We need the piece inside a window vacuum's head that gathers water under the blade and leads it, with the air, into the body. Datum: the joint with the body at x = 0, head forward (negative x), covers meeting at z = 0, in mm.

The blade's 4 mm bead is at x = -52.8, z = 0. Its web, 2.2 thick, drops forward at 24° and ends 17.5 from the bead; it needs support from below. The covers leave ±138 across. The upper one's inside falls from z = 28 at x = -10 to z = 10 at x = -42. The lower one's floor is at z = -7.2 from x = -55 to x = -42, and a boss 5.2 across rises to z = -0.2 at (-29, 0). Bosses 7.4 across pass at (-42, ±60).

In the body, a soft lip at x = 2.2 to 5.2 seals on a tube of 24 x 11, corner radius 2.5, standing on z = 0 and reaching x = 18. At the joint the tube carries 1.4 N·m from the blade. Air needs 100 mm² throughout. 100,000 a year, rinsed in water.

One ABS moulding does it all: comb, tray, funnel and tube. The comb lip has 77 gaps of 1.5 mm at 3.5 mm pitch. Behind it a weir leaves a 0.9 mm slot under the blade, and eight saddles hold the blade up in its groove.

The tray is 1.5 mm thick, measured upright, which leaves 1.4 mm where it climbs toward the tube. Its side walls close in toward the tube and rise to the upper cover, which roofs them. Two slots let the bosses through.

At the joint the tube's walls are about 1.6 mm, which, with the corners rounded, gives 1,400 / 316 = 4.4 MPa in bending. Its narrowest passage is about 20.4 x 7.4 = 150 mm².

The sealing end tapers by 0.5° so that it draws out of one sleeve in the mould, and no parting line lies under the lip. The sprue sits on a small post that the upper cover hides.

The model, in FreeCAD:

```python
"""Middle head piece."""

import math

import FreeCAD as App
import Part
from FreeCAD import Vector

WALL, DRAFT, PLAY = 2, 0.6, 0.1
HEAD_W, HEAD_WALL = 280, 1.8
# x, half width, height in the middle, y and z of the crease
WING = ((2, 29.5, 36.5, 17, 27.3), (-8, 36.5, 31.4, 17.5, 24.6), (-19, 56, 25.2, 24, 21), (-30, 97, 19, 62, 15.8),
        (-40.5, 140, 13, 106, 11.3), (-51, 183, 7.1, 150, 6.7), (-63, 232, 0.6, 200, 0.5))
BEAD_X, BEAD_R, BLADE_L, BLADE_T, BLADE_DROP = -52.8, 2, 17.5, 2.2, 24
FRONT_BAR = BEAD_X + 3.8  # the upper cover is solid ahead of this
SCREW_X, SCREW_Y = -42, 60
HEAD_SLOT = 0.006  # the head's holes are slotted by this share of their distance from the middle, as its mouldings shrink unevenly
TUBE_W, TUBE_H, TUBE_R, TUBE_FROM, TUBE_TO, TRAY_T = 24, 11, 2.5, -17, 18, 1.5
TUBE_DRAFT, FEED_POST = 0.5, (-11, 0, 26)  # the tube's end draws out of one sleeve, so no seam lies under its seal; the top of the gate's post
WEIR = [(-59.6, -7.4), (-58.6, -4.8), (-57.5, -4.3), (-56.8, -6.8)]  # leaves a slot of 0.9 under the blade, so that it sucks evenly
TRAY = [(-64.8, -9.2), (-56, -7.1), (-49, -7.1), (-33, 0), (TUBE_FROM + 2, 0)]  # the underside of the middle piece
TEETH, TOOTH_PITCH = 78, 3.5


def outline(corners, grow=0.0, z=0.0):
    """A closed wire through corners (x, y), grown outward."""
    points = [Vector(x, y, z) for x, y in corners]
    following = points[1:] + points[:1]
    hand = math.copysign(1, sum(p.cross(q).z for p, q in zip(points, following)))
    grown = []
    for before, p, after in zip(points[-1:] + points[:-1], points, following):
        a, b = (p - before).normalize(), (after - p).normalize()
        grown.append(p + Vector(a.y + b.y, -a.x - b.x, 0) * (hand * grow / (1 + a.dot(b))))
    return Part.makePolygon(grown + grown[:1])


def prism(corners, start, end, draft=DRAFT):
    """A plan outline extruded upward, that narrows toward its end."""
    shrink = (end - start) * math.tan(math.radians(draft))
    return Part.makeLoft([outline(corners, 0, start), outline(corners, -shrink, end)], True, True)


def slab(corners, half):
    """A side outline extruded both ways from the middle plane."""
    points = [Vector(x, -half, z) for x, z in corners]
    return Part.Face(Part.makePolygon(points + points[:1])).extrude(Vector(0, 2 * half, 0))


def both(half):
    """A plan outline from its half on the +y side."""
    return half + [(x, -y) for x, y in half[::-1]]


def strip_bar(length, grow=0.0):
    """The squeegee's bead and blade, in the head."""
    bead = Part.makeCylinder(BEAD_R + grow, length, Vector(BEAD_X, -length / 2, 0), Vector(0, 1, 0))
    thick = BLADE_T + 2 * grow
    blade = Part.makeBox(BLADE_L, length, thick, Vector(BEAD_X - BLADE_L, -length / 2, -thick / 2))
    return bead.fuse(blade.rotated(Vector(BEAD_X, 0, 0), Vector(0, -1, 0), BLADE_DROP))


def bezier(poles):
    curve = Part.BezierCurve()
    curve.setPoles(poles)
    return curve.toShape()


def wing(wall):
    """The room inside the upper half of the head."""
    sections = []
    for x, half, middle, crease_y, crease_z in WING:
        sink = 1.5 * wall
        y, z, edge = crease_y - wall / 2, crease_z - sink, half - wall
        pull = y + 0.88 * (edge - y)
        at = x - 1.1 * wall
        ridge = Vector(at, 0, middle - sink)
        right = [Vector(at, y, z), Vector(at, pull, z / 2), Vector(at, edge, 0)]
        left = [Vector(at, -p.y, p.z) for p in right[::-1]]
        floor = Part.makePolygon([right[-1], Vector(at, edge, -8), Vector(at, -edge, -8), left[0]])
        sections.append(
            Part.Wire(
                [Part.makeLine(ridge, right[0]), bezier(right)]
                + floor.Edges
                + [bezier(left), Part.makeLine(left[-1], ridge)]
            )
        )
    return Part.makeLoft(sections, True, False, False, 8)


def tray_layer(low, high):
    return slab([(x, z + low) for x, z in TRAY] + [(x, z + high) for x, z in TRAY[::-1]], 150)


def tube_section(x, grow=0.0):
    """The tube's rounded outline at x."""
    y, z, r = TUBE_W / 2 - TUBE_R, TUBE_H / 2 - TUBE_R, TUBE_R + grow
    arcs = []
    for i, (a, b) in enumerate(((1, 1), (-1, 1), (-1, -1), (1, -1))):
        centre = Vector(x, a * y, TUBE_H / 2 + b * z)
        angles = [math.radians(90 * i + turn) for turn in (0, 45, 90)]
        arcs.append(Part.Arc(*[centre + Vector(0, r * math.cos(t), r * math.sin(t)) for t in angles]))
    lines = [Part.LineSegment(p.EndPoint, q.StartPoint) for p, q in zip(arcs, arcs[1:] + arcs[:1])]
    return Part.Wire([curve.toShape() for pair in zip(arcs, lines) for curve in pair])


def tube(start, end, draft, grow=0.0):
    """A length of the tube that narrows toward its end."""
    shrink = abs(end - start) * math.tan(math.radians(draft))
    return Part.makeLoft([tube_section(start, grow), tube_section(end, grow - shrink)], True, True)


reach = HEAD_W / 2 - HEAD_WALL - 0.4

# between the tray's underside and the upper cover
front = FRONT_BAR + PLAY
room = (
    wing(HEAD_WALL + PLAY)
    .fuse(tray_layer(0, 7.5))
    .common(tray_layer(0, 40))
    .cut(prism([(-75, -150), (front, -150), (front, 150), (-75, 150)], -0.05, 30, -DRAFT))
)

# leaves the funnel's walls, which the upper cover roofs
funnel = prism(
    both([(-71, 145), (BEAD_X, 145), (BEAD_X, 117.8), (TUBE_FROM - 0.7, 10.5)]), -10, 30, -DRAFT
).common(tray_layer(TRAY_T, 40))

middle = (
    prism(both([(-70, reach), (-51.5, reach), (-51.4, 118), (TUBE_FROM + 1.5, TUBE_W / 2)]), -10, 30)
    .common(room)
    .cut(funnel)
    .fuse(slab(WEIR, reach - 0.5))
)

# saddles that keep the squeegee up in its groove
shrink = 4.9 * math.tan(math.radians(DRAFT))
saddle = Part.makeWedge(
    -4, 0, -0.7, -0.7 + shrink, -4 + shrink, 4, 4.9, 0.7, 0.7 - shrink, 4 - shrink
).rotated(Vector(0, 0, 0), Vector(1, 0, 0), 90)
middle = middle.multiFuse([saddle.translated(Vector(-54, 30 * (i - 3.5), -6.5)) for i in range(8)])

straight = Part.Face(tube_section(TUBE_FROM)).extrude(Vector(WALL - TUBE_FROM, 0, 0))
middle = middle.fuse(straight).fuse(tube(WALL, TUBE_TO, TUBE_DRAFT))

post_h = FEED_POST[2] - (TUBE_H - 1)
post = Part.makeCone(
    1.5, 1.5 - post_h * math.tan(math.radians(DRAFT)), post_h, Vector(FEED_POST[0], FEED_POST[1], TUBE_H - 1)
)
middle = middle.fuse(post)

# clearance holes, slotted along the wing
r, s = 7.6 / 2, HEAD_SLOT * SCREW_Y / 2
slot_wire = Part.Wire([
    Part.Arc(Vector(r, s, 0), Vector(0, s + r, 0), Vector(-r, s, 0)).toShape(),
    Part.makeLine(Vector(-r, s, 0), Vector(-r, -s, 0)),
    Part.Arc(Vector(-r, -s, 0), Vector(0, -s - r, 0), Vector(r, -s, 0)).toShape(),
    Part.makeLine(Vector(r, -s, 0), Vector(r, s, 0)),
])
slot = Part.Face(slot_wire).extrude(Vector(0, 0, 18))
slots = [slot.translated(Vector(SCREW_X, y, -9)) for y in (-SCREW_Y, SCREW_Y)]
middle = (
    middle.cut(strip_bar(300, -PLAY))
    .cut(tube(TUBE_TO + 20, TUBE_FROM - 0.8, 0.5, 0.2 - TRAY_T))
    .cut(slots)
)

# comb lip
comb = [
    Part.makeBox(14, 1.5, 6, Vector(-66 - 7, TOOTH_PITCH * (i - (TEETH - 2) / 2) - 0.75, -8 - 3))
    for i in range(TEETH - 1)
]
result = middle.cut(comb).removeSplitter()
Part.show(result)
```
